- Large gear of the spur stage in a robot's base axis. It turns a reducer's hollow input sleeve.
- Datum: the sleeve's shoulder, z = 0.
- Sleeve seat: 75 mm k6, with a 12 mm wide key that stands 3 mm out. The bare sleeve can be stood on an anvil.
- A 75 × 95 × 10 ball bearing shares the seat, from z = 30. Only its inner ring may be touched.
- The housing's floor is at z = 30; the room is 280 mm across.
- Mating pinion: 32 teeth, module 2, 20°, centres 128 mm apart, teeth from z = −1 to 27.
- Peak torque 176 N m, about 1,000 rpm, in grease.
- The gear must not rock on its key when the drive reverses.
- 400 a year.

Centres of 128 mm at module 2 make 128 teeth in all, so this gear has 96 and the stage is 3:1. It is hobbed from heat-treated 42CrMo4 bar.

Peak tooth force is 176 / 0.096 = 1,830 N. On a 25 mm face that bends the teeth with about 80 MPa. The face lies inside the pinion's, with 1 mm or more over at each side.

A sliding fit would rock at each reversal. The bore is ground to 74.99 mm, 0.02 under the seat; warmed to 200 °C it grows by about 0.15 mm and goes on easily. The key alone would carry the peak at 62 MPa.

A hub 81 mm across and 5 long fills the way to the bearing. It touches only the inner ring and keeps the teeth 5 mm off the housing. The keyway breaks through its thin wall, which is harmless in a spacer.

The part in FreeCAD (millimetres):

```python
"""J1 centre gear."""

import math

import FreeCAD as App
import Part
from FreeCAD import Vector

LEAD_IN = 0.5
JOURNAL_GRIP = 0.01  # k6 on a shaft
GEAR_GRIP = 0.02  # a centre gear is ground this much under its k6 seat, warmed to 200 C and pressed home on the bare sleeve
KEYS = {75: (12, 3.3)}

# Teeth from z = 0 to `face`, the hub behind them.
module, teeth, face, bore, hub_d, hub_long = 2, 96, 25, 75, 81, 5
pitch_r = module * teeth / 2
backlash = 0.06 * module
long = face + hub_long
ground_bore = bore + JOURNAL_GRIP - GEAR_GRIP
root, tip = pitch_r - 1.25 * module, pitch_r + module


def keyway(bore, start, end):
    wide, deep = KEYS[bore]
    return Part.makeBox(bore / 2 + deep, wide, end - start, Vector(0, -wide / 2, start))


def gear_outline(z):
    """Involute teeth of 20 degrees, the first on +x."""
    pressure = math.radians(20)
    base = pitch_r * math.cos(pressure)

    def flank(r, k, side):
        roll = math.acos(base / r)
        half = (math.pi * module / 2 - backlash) / (2 * pitch_r) + math.tan(pressure) - pressure - math.tan(roll) + roll
        angle = 2 * math.pi * k / teeth + side * half
        return Vector(r * math.cos(angle), r * math.sin(angle), z)

    middle, outline = (root + tip) / 2, []
    for k in range(teeth):
        outline += [
            Part.Arc(flank(root, k, -1), flank(middle, k, -1), flank(tip, k, -1)).toShape(),
            Part.LineSegment(flank(tip, k, -1), flank(tip, k, 1)).toShape(),
            Part.Arc(flank(tip, k, 1), flank(middle, k, 1), flank(root, k, 1)).toShape(),
            Part.LineSegment(flank(root, k, 1), flank(root, (k + 1) % teeth, -1)).toShape(),
        ]
    return Part.Face(Part.Wire(outline))


def gear_blank(outside):
    """The turned profile."""
    r, hub, c = ground_bore / 2, hub_d / 2, LEAD_IN
    corners = [(outside, 0), (outside, face), (hub, face), (hub, long),
               (r + c, long), (r, long - c), (r, c), (r + c, 0)]
    points = [Vector(x, 0, z) for x, z in corners]
    return Part.Face(Part.makePolygon(points + points[:1]))


blank = gear_blank(tip + 1).revolve(Vector(0, 0, 0), Vector(0, 0, 1), 360)
toothed = gear_outline(-1).extrude(Vector(0, 0, long + 2))
piece = blank.common(toothed).cut(keyway(bore, 0, long))

result = piece.removeSplitter()
Part.show(result)
```
